Inside a clutch drum, this piece turns every steel plate of three packs and forms two oil cylinders. Positions run rearward from the steel hub's front face. The hub gives a shoulder at 21 mm, a 63.9 mm land with two O-rings and an oil feed between them at 26.9 mm, and a 77-tooth, module 0.8 spline from 41.5 mm. A snap ring in the hub holds this piece from behind at 47 mm. Ahead of the shoulder the hub is 69.2 mm across, and there the 71 mm eye of a disc spring presses on this piece's front end at 15.87 mm. An outer piston slides round it on bores of 75 and 150 mm; its web stands at 26.5 mm and comes 3.2 mm nearer. An inner piston of 134.8 mm starts at 39 mm. Plates of 138 mm, with eight 13.6 mm lugs reaching 73.9 mm radius, lie from 47.7 mm back; a fixed plate between two rings fills 63.1 to 69.3 mm. The last two thick plates have eight 14.1 mm spokes and a rim from 74.9 mm radius; the rearmost ends at 104.15 mm and pushes back with 20.7 kN. Both cylinders see 12.4 bar. 300,000 a year.

Eight plate slots and two cylinders in one light piece point to a die casting in A380. The slots are cast to size, 13.9 mm wide with 0.5° of draft, so they need no cutting. Seal faces, ring grooves and the spline are machined.

The floor between the pistons is 8.3 mm thick. Behind 78 mm the slots open outward and part the wall into eight fingers, 4.7 mm thick, which pass through the windows of the last thick plates. Their outer edges fall away 1 in 3 to clear the window corners. The slots start at 47.2 mm, 0.5 mm ahead of the first plate, so that the pack can follow the released piston.

Oil from the hub enters a shallow gallery in the bore and leaves by four 2.2 mm holes. They lean 15° rearward to come out behind the outer piston's inner seal at full stroke.

The groove for the last ring is the weak spot: I estimate 150 MPa there against a yield of 160, still to be tested.

The part in CadQuery (millimetres):

```python
"""Clutch retainer."""

from math import acos, copysign, cos, pi, radians, sin, tan
import cadquery as cq

FIT = 0.04
PISTON_FIT = 0.1
EDGE = 0.5
DISC_T = 1.8
THIN_T = 1.75
THICK_T = 2.0
UD_DISCS, OD_DISCS, REV_DISCS = 4, 4, 2
UD_PLAY, OD_PLAY, REV_PLAY = 1.2, 1.5, 0.9  # set with a graded reaction plate and reverse snap ring; one grade drawn
REV_TRAVEL = 3.2
SLOTS = 8
SLOT_W = 13.9
SLOT_R = 74.6
SLOT_DRAFT = tan(radians(0.5))
MID_T = 6.2
FRONT_STEP = 0.8
REAR_STEP = 2
PRESSURE_Z = 84
PRESSURE_T = 7.5
BACK_T = 6.4
OD_Z = PRESSURE_Z - OD_PLAY - OD_DISCS * (DISC_T + THICK_T) + THICK_T
MID_Z = OD_Z - MID_T
UD_Z = MID_Z - UD_DISCS * (DISC_T + THIN_T)
REV_Z = PRESSURE_Z + PRESSURE_T + REV_PLAY
BACK_Z = REV_Z + REV_DISCS * DISC_T + THIN_T
FLANK = 25
BOSS_SPLINE = (77, 0.8, 0)


def tip(spline):
    count, module, shift = spline
    return (count / 2 + 1 + shift) * module


def root(spline):
    return tip(spline) - 2.25 * spline[1]


ROOT_R = 34.6
LAND_R = 32
LAND_Z = 21
LAND_END = 33.5
BOSS_SPLINE_Z = 41.5
OD_PORT_Z = 26.9
GLAND_W = 2.8
GLAND_DEPTH = 1.75
RETAINER_SEAL = 36
UD_SEAL = 44.2
OD_R = 75
EYE_R = 37.5
PISTON_WEB = (20, 26.5)
STEP_Z = 42
SPRING_R, SPRING_EYE_R, SPRING_T, SPRING_Z, SPRING_SLOPE = 67, 35.5, 1.5, 10.5, tan(radians(7))


def spring_front(r):
    return SPRING_Z + (SPRING_R - r) * SPRING_SLOPE


RETAINER_Z = round(spring_front(SPRING_EYE_R) + SPRING_T, 2)
RETAINER_FLOOR, RETAINER_RIM_Z, HAUNCH_R, RETAINER_BOSS_R, RETAINER_BOSS_END = (PISTON_WEB[1] + REV_TRAVEL, 38), 32.4, 38.3, 36.5, 47
GALLERY_W, GALLERY_DEPTH, GALLERY_RAMP = 3, 0.6, 1
FEED_D, FEED_L, FEED_Z, FEED_LEAN = 2.2, 7, OD_PORT_Z - 0.5, 15  # drilled outward from the gallery, through the open nose
WALL_R, WALL_END, PACK_R, FINGER_R, FINGER_END = 77, 78, 70, 74.7, 109.5
UD_R = 67.5
UD_SEAT = 39
LEDGE_Z = UD_Z - UD_PLAY - 0.5  # the slots end before the released piston's face, so that the pack can follow it
FLARE_R, FLARE = FINGER_R - 2, 3  # the fingers' outer edges fall away 1 in 3, clear of the corners of the thick plates' windows
RING_PLAY = 0.1
TAPER, TAPER_W, TAKE_UP = 12, 2, 0.5  # a tapered ring goes this much deeper or less deep, and wedges its stack tight
FRONT_RING = (71.4, -2, 1.5, MID_Z + FRONT_STEP - 1.5)
REAR_RING = (71.4, -2.2, 2.3, OD_Z - REAR_STEP)  # tapered
BACK_RING, BACK_GROOVE = (71.1, -3, 2, BACK_Z + BACK_T), 2.4  # the groove takes grades of 1.53 to 2.32


def turned(*points):
    """A half section revolved about Z, from corners (r, z) or (r, z, fillet radius)."""
    corners = [point[:2] for point in points]
    sketch = cq.Sketch().polygon([*corners, corners[0]])
    for r, z, radius in [point for point in points if len(point) == 3]:
        sketch = sketch.reset().vertices(cq.selectors.NearestToPointSelector((r, z, 0))).fillet(radius)
    return cq.Workplane("XZ").placeSketch(sketch.reset()).revolve(360, (0, 0, 0), (0, 1, 0))


def band(r0, r1, z0, z1):
    return turned((r0, z0), (r1, z0), (r1, z1), (r0, z1))


def gland(r, z, side):
    """An O-ring groove in a face of radius r: (floor, mouth, from, to). side is -1 on a shaft, 1 in a bore."""
    return r + side * GLAND_DEPTH, r - side, z - GLAND_W / 2, z + GLAND_W / 2


def seat(ring, side=1, play=RING_PLAY):
    """A snap ring's groove; its play lies on the side that carries no load."""
    r, width, t, z = ring
    return r, r + width, z - play * (side > 0), z + t + play * (side < 0)


def taper(ring, beyond=0):
    """A tapered ring's rear face, from its edge in the groove, or from beyond it."""
    r, width, t, z = ring
    return [(r + copysign(1, width) * s, z + t - (TAPER_W - s) * tan(radians(TAPER))) for s in (-beyond, TAPER_W)]


def tapered_seat(ring):
    floor, mouth = taper(ring, TAKE_UP)
    return [floor, mouth, *[(r, ring[3] - 2 * RING_PLAY) for r, _ in (mouth, floor)]]


def polar(r, angle):
    return r * cos(angle), r * sin(angle)


def spline_flanks(spline):
    """Three points on each involute flank of a splined bore, in order round the spline."""
    count, module, shift = spline
    base = count * module / 2 * cos(radians(FLANK))
    low, high = root(spline) + 0.5 * module, tip(spline) + FIT
    half = (pi / 2 + 2 * shift * tan(radians(FLANK))) / count + tan(radians(FLANK)) - radians(FLANK)
    pressure = {r: acos(min(1, base / r)) for r in (low, (low + high) / 2, high)}
    flank = [(r, half - tan(a) + a) for r, a in pressure.items()]
    return [[polar(r, (2 * k + 1) * pi / count + side * a) for r, a in flank[::-side]] for k in range(count) for side in (-1, 1)]


def splined_bore(spline, z0, z1):
    flanks = spline_flanks(spline)
    profile = cq.Workplane("XY", origin=(0, 0, z0)).moveTo(*flanks[0][0])
    for flank, following in zip(flanks, flanks[1:] + flanks[:1]):
        profile = profile.threePointArc(flank[1], flank[2]).lineTo(*following[0])
    return profile.close().extrude(z1 - z0)


RETAINER_BORE_R = root(BOSS_SPLINE) + 0.5 * BOSS_SPLINE[1]
RETAINER_BORE = [(ROOT_R + 0.4, RETAINER_Z), (ROOT_R + 0.4, LAND_Z), (LAND_R + 0.5, LAND_Z), (LAND_R, LAND_Z + 1), (LAND_R, BOSS_SPLINE_Z - 2),
                 (RETAINER_BORE_R, BOSS_SPLINE_Z), (RETAINER_BORE_R, RETAINER_BOSS_END)]
GALLERY = [(LAND_R + GALLERY_DEPTH * deep, OD_PORT_Z + side * (GALLERY_W / 2 + GALLERY_RAMP * (1 - deep)))  # its ramps lift the hub's O-ring past the feed holes
           for side, deep in ((-1, 0), (-1, 1), (1, 1), (1, 0))]
RETAINER_OUTSIDE = [(EYE_R - 0.6, RETAINER_Z), (EYE_R - FIT, RETAINER_Z + 1), (EYE_R - FIT, RETAINER_FLOOR[0], 3), (UD_R - 6, RETAINER_FLOOR[0]),
                    (OD_R - 2, RETAINER_RIM_Z), (OD_R - PISTON_FIT, RETAINER_RIM_Z + 1.6), (OD_R - PISTON_FIT, STEP_Z + 4), (WALL_R, STEP_Z + 6),
                    (WALL_R, WALL_END - 2), (FINGER_R, WALL_END), (FINGER_R, FINGER_END - 1.5), (FINGER_R - 1.5, FINGER_END)]
RETAINER_INSIDE = [(PACK_R + EDGE, FINGER_END), (PACK_R, FINGER_END - EDGE), (PACK_R, LEDGE_Z, 1.5), (UD_R + EDGE, LEDGE_Z), (UD_R, LEDGE_Z - EDGE),
                   (UD_R, UD_SEAT, 1.8), (UD_R - 5, UD_SEAT), (UD_R - 8, RETAINER_FLOOR[1], 5), (HAUNCH_R, RETAINER_FLOOR[1], 2.5), (RETAINER_BOSS_R, RETAINER_BOSS_END)]
RETAINER_GROOVES = [gland(OD_R, RETAINER_SEAL, -1), gland(UD_R - PISTON_FIT, UD_SEAL, 1), seat(FRONT_RING, -1), seat(BACK_RING, play=BACK_GROOVE - BACK_RING[2])]


def feed_hole():
    """An oil hole from the gallery; it comes out clear of the eye's seal at full stroke."""
    way = (cos(radians(FEED_LEAN)), 0, sin(radians(FEED_LEAN)))
    mouth = cq.Plane(origin=(LAND_R + GALLERY_DEPTH, 0, FEED_Z), xDir=(0, 1, 0), normal=way)
    return cq.Workplane(mouth).workplane(offset=-FEED_D).circle(FEED_D / 2).extrude(FEED_L + FEED_D)


def slot():
    """Cast to size, with draft. Between the fingers it flares, and chamfers their outer edges."""
    def half(z):
        return SLOT_W / 2 + (z - LEDGE_Z) * SLOT_DRAFT

    def pocket(z):
        sketch = cq.Sketch().rect(2 * (SLOT_R - PACK_R + half(z)) - SLOT_W, 2 * half(z)).vertices().fillet(0.8).reset()
        return sketch.moved(cq.Location((PACK_R, 0, z)))

    def gap(z):
        knee = FLARE_R - (z - WALL_END) * SLOT_DRAFT
        side = [(UD_R, half(z)), (knee, half(z)), (WALL_R + 1, half(z) + FLARE * (WALL_R + 1 - knee))]
        points = [(x, -y) for x, y in side] + side[::-1]
        return cq.Sketch().polygon([*points, points[0]]).moved(cq.Location((0, 0, z)))

    cut = cq.Workplane("XY").placeSketch(pocket(LEDGE_Z), pocket(WALL_END)).loft()
    cut = cut.faces("<Z").edges().fillet(EDGE)
    return cut.union(cq.Workplane("XY").placeSketch(gap(WALL_END), gap(FINGER_END + 1)).loft())


retainer = turned(*RETAINER_BORE[::-1], *RETAINER_OUTSIDE, *RETAINER_INSIDE)
for groove in RETAINER_GROOVES:
    retainer = retainer.cut(band(*groove))
retainer = retainer.cut(turned(*GALLERY)).cut(turned(*tapered_seat(REAR_RING)))

finger_slot = slot()
for i in range(SLOTS):
    retainer = retainer.cut(finger_slot.rotate((0, 0, 0), (0, 0, 1), i * 360 / SLOTS))

retainer = retainer.cut(splined_bore(BOSS_SPLINE, LAND_END, RETAINER_BOSS_END))

feed = feed_hole()
for angle in range(0, 360, 90):
    retainer = retainer.cut(feed.rotate((0, 0, 0), (0, 0, 1), angle))

result = retainer
```
